Please design the wheel that drives the hollow input shaft of a robot's forearm reducer. Cables run through the shaft, so it can't be clamped from the end.

Datum: the shaft's free end. The shaft is Ø30, with a key 4 mm wide from 0.5 to 14.5 mm whose top lies 16.5 mm from the axis. A fixed wall stands 4 mm in front of the free end, and the reducer's case begins at 16 mm. The driving pinion has 33 teeth of module 1, 20° pressure angle, tip circle Ø35. It reaches from 1 mm in front of the datum to 9 mm behind it, on an axis 43 mm away.

Expect 2.1 N m at most, 2,750 rpm, frequent reversals and grease lubrication. Annual need: 400.

With 33 teeth on the pinion and 43 mm between the axes, this wheel has 2 × 43 − 33 = 53 teeth. Its tip circle is 55 mm.

The teeth are 8 mm wide and start flush with the shaft's end, so the pinion overlaps them by 1 mm on both sides. The key needs more length than that. A hub carries the bore on to 15 mm, which covers the whole key and stops 1 mm short of the reducer's case.

The hub is Ø43. That clears the pinion's tips by 4 mm and lies inside the 50.5 mm root circle, so the hob can run out. It also leaves 4.7 mm of metal over the keyway for the thread of an M3 set screw, which bears on the key and stops the wheel from sliding.

The material is 16MnCr5, case-hardened and ground after hobbing, for wear at speed.

The part in CadQuery (millimetres):

```python
"""Roll gear."""

import math
import cadquery as cq

LEAD_IN = 0.5
BACKLASH = 0.1
MODULE, TEETH, GEAR_WIDTH = 1, 53, 8
TIP = MODULE * (TEETH + 2)
HUB, BORE, LENGTH = 43, 30, 15
ROLL_KEY = (4, 14, 0.5)  # a small key, for the hollow shaft's wall
SET_SCREW = (3, 4)
SET_SCREW_Z = 11.5


def polar(radius, angle):
    return radius * math.cos(math.radians(angle)), radius * math.sin(math.radians(angle))


def keyway_reach(d, width):
    return d / 2 + width / 2 - 0.2


def teeth_of(sketch, module, teeth):
    """Involute teeth of 20 degrees, the first toward +x."""
    pitch, pressure = module * teeth / 2, math.radians(20)
    base, root, tip = pitch * math.cos(pressure), pitch - 1.25 * module, module * (teeth + 2) / 2

    def half(r):
        angle = math.acos(base / r)
        return math.degrees((math.pi * module - BACKLASH) / 4 / pitch + math.tan(pressure) - pressure - math.tan(angle) + angle)

    middle, step = (root + tip) / 2, 360 / teeth
    sketch = sketch.moveTo(*polar(root, -half(root)))
    for k in range(teeth):
        if k:
            sketch = sketch.lineTo(*polar(root, k * step - half(root)))
        sketch = (
            sketch.threePointArc(polar(middle, k * step - half(middle)), polar(tip, k * step - half(tip)))
            .lineTo(*polar(tip, k * step + half(tip)))
            .threePointArc(polar(middle, k * step + half(middle)), polar(root, k * step + half(root)))
        )
    return sketch.close()


# Turned blank, with a lead-in on each edge that stands out
blank = (
    cq.Workplane("XZ")
    .polyline([
        (BORE / 2 + LEAD_IN, 0),
        (TIP / 2 - LEAD_IN, 0),
        (TIP / 2, LEAD_IN),
        (TIP / 2, GEAR_WIDTH - LEAD_IN),
        (TIP / 2 - LEAD_IN, GEAR_WIDTH),
        (HUB / 2, GEAR_WIDTH),
        (HUB / 2, LENGTH - LEAD_IN),
        (HUB / 2 - LEAD_IN, LENGTH),
        (BORE / 2 + LEAD_IN, LENGTH),
        (BORE / 2, LENGTH - LEAD_IN),
        (BORE / 2, LEAD_IN),
    ])
    .close()
    .revolve(360, (0, 0, 0), (0, 1, 0))
)

# Tooth gaps
gaps = teeth_of(cq.Workplane("XY").circle(TIP / 2 + 1), MODULE, TEETH).extrude(GEAR_WIDTH)

# DIN 6885 keyway in a hub, toward +x
keyway = cq.Workplane("XY").box(
    keyway_reach(BORE, ROLL_KEY[0]), ROLL_KEY[0], LENGTH, centered=(False, True, False)
)

# The radial thread of a set screw, from the outside of a hub into its bore
set_hole = (
    cq.Workplane("YZ", origin=(BORE / 2, 0, SET_SCREW_Z))
    .circle(SET_SCREW[0] / 2)
    .extrude((HUB - BORE) / 2 + 1.5)
)

result = blank.cut(gaps).cut(keyway).cut(set_hole)
```
